Each end of our driverless field robot has a bumper bar. It carries a rubber safety edge along its front and a laser scanner at each tip. Eighty are needed a year.

Set zero at the middle of the bar, on its centre line.
- The safety edge is 2,004 mm long, centred, and saddles a round bar of 31.75 mm. It needs that whole length straight.
- Two S235 arms hold the bar. They are 6.35 mm plates between x = 410 and 416 on each side. Each takes the bar from behind in an open round notch of 31.85 mm diameter, which ends 3 mm short of the bar's centre line and leaves the front free for the safety edge.
- The scanners hang from small steel plates whose upper faces lie 115 mm below zero at x = ±1,102.

Someone may lean on a tip with 300 N. It must spring back, or the scanners lose their aim. It lives outdoors in mud.

One bent tube does the whole job: straight across, then down at each end to the scanner plate. The saddle and the arms fix the outside at 31.75 mm, so I choose the wall.

From the arm's outer face to the tip is 686 mm, and 300 N there makes 206 N m. A 3 mm wall gives a section modulus of 1,783 mm³ and 115 MPa. S355 stays elastic at three times that. The tip moves about 12 mm: 5 from the overhang and 7 because the span between the arms bends too.

The straight length leaves 100 mm for each corner, so the bend radius is 100 mm on the centre line. That is just over three diameters, which a draw bender forms without flattening the tube much. Only 15 mm stays straight below each bend, too short for the bender's clamp, so each end is left 40 mm too long and trimmed afterwards. Arms and plates are welded on before powder coating.

CAD program (CadQuery, mm):

```python
"""Guard tube. Each end has 40 to spare for the bender's clamp, which is trimmed off and not drawn"""

import cadquery as cq

GUARD_D = 31.75
GUARD_WALL = 3
GUARD_Z = 533
GUARD_HALF = 1102
GUARD_R = 100
GUARD_END_Z = 418

path = (
    cq.Workplane("XZ")
    .moveTo(-GUARD_HALF, GUARD_END_Z - GUARD_Z)
    .lineTo(-GUARD_HALF, -GUARD_R)
    .tangentArcPoint((GUARD_R, GUARD_R))
    .lineTo(GUARD_HALF - GUARD_R, 0)
    .tangentArcPoint((GUARD_R, -GUARD_R))
    .lineTo(GUARD_HALF, GUARD_END_Z - GUARD_Z)
)

result = (
    cq.Workplane("XY", origin=(-GUARD_HALF, 0, GUARD_END_Z - GUARD_Z))
    .circle(GUARD_D / 2)
    .circle(GUARD_D / 2 - GUARD_WALL)
    .sweep(path)
)
```
